A sweeper's litter hopper slides out along rails and then rolls on the floor. At each front corner this part carries two rollers, one for the rail and one for the floor. The datum is the floor roller's centre.
- The rail roller's centre is 66.5 mm straight above. It sits on the outer side of the part, the floor roller on the inner side.
- Both are 50 mm nylon rollers on shoulder screws, 10 mm in diameter with an M8 thread.
- The hopper's front is 1.9 mm steel sheet, 28 mm behind. Its bottom edge is 3.5 mm up and is bent with an outer radius of about 4 mm.
- A chamber wall stands about 44 mm ahead, and a frame begins 120 mm up.
- Full, the hopper puts 200 N on each rail roller, and about 600 N on rough ground.
- The shop needs 600 a year.

Both axles can share one plate, since one roller sits on each face. That holds their 66.5 mm spacing in a single laser cut and needs no bracket.

The thread sets the thickness. In 9.53 mm of S235 an M8 thread has more than its own diameter of engagement, so the shoulder screws need no nuts.

The plate reaches 14 mm ahead of the roller centres. That leaves enough metal round the threads and stays well clear of the chamber wall. At the back, a straight edge 86 mm long is welded to the hopper's front and spreads the load over the thin sheet. It starts 8 mm up, just above the hopper's bent corner, so the weld lies on flat metal. The front corners are rounded, and the top slopes down toward the front.

CAD program (CadQuery, mm):

```python
"""Hopper roller lug."""

import cadquery as cq

T_THICK = 9.53
RAM_PIN_D = 10
HOPPER_Y = (-150, 335)
RUNNER_AT = (-178, 93.5)
GUIDE_AT = (-178, 160)
SHOULDER_THREAD = {8: (6, 11), 10: (8, 13), 16: (12, 18)}


def make_hopper_roller_lug():
    """About the floor roller's centre, with the guide roller's over it; welded to the hopper's front."""
    back, r, up = HOPPER_Y[0] - RUNNER_AT[0], 14, GUIDE_AT[1] - RUNNER_AT[1]
    return (
        cq.Workplane("YZ")
        .polyline([(back, 8), (back, up + 2 * r), (-r, up + r), (-r, -r), (r, -r)])
        .close()
        .pushPoints([(0, 0), (0, up)])
        .circle(SHOULDER_THREAD[RAM_PIN_D][0] / 2)
        .extrude(T_THICK)
        .edges("|X").edges("<Y").fillet(12)
        .edges("|X").edges("<Z").edges(">Y").fillet(10)
    )


result = make_hopper_roller_lug()
```
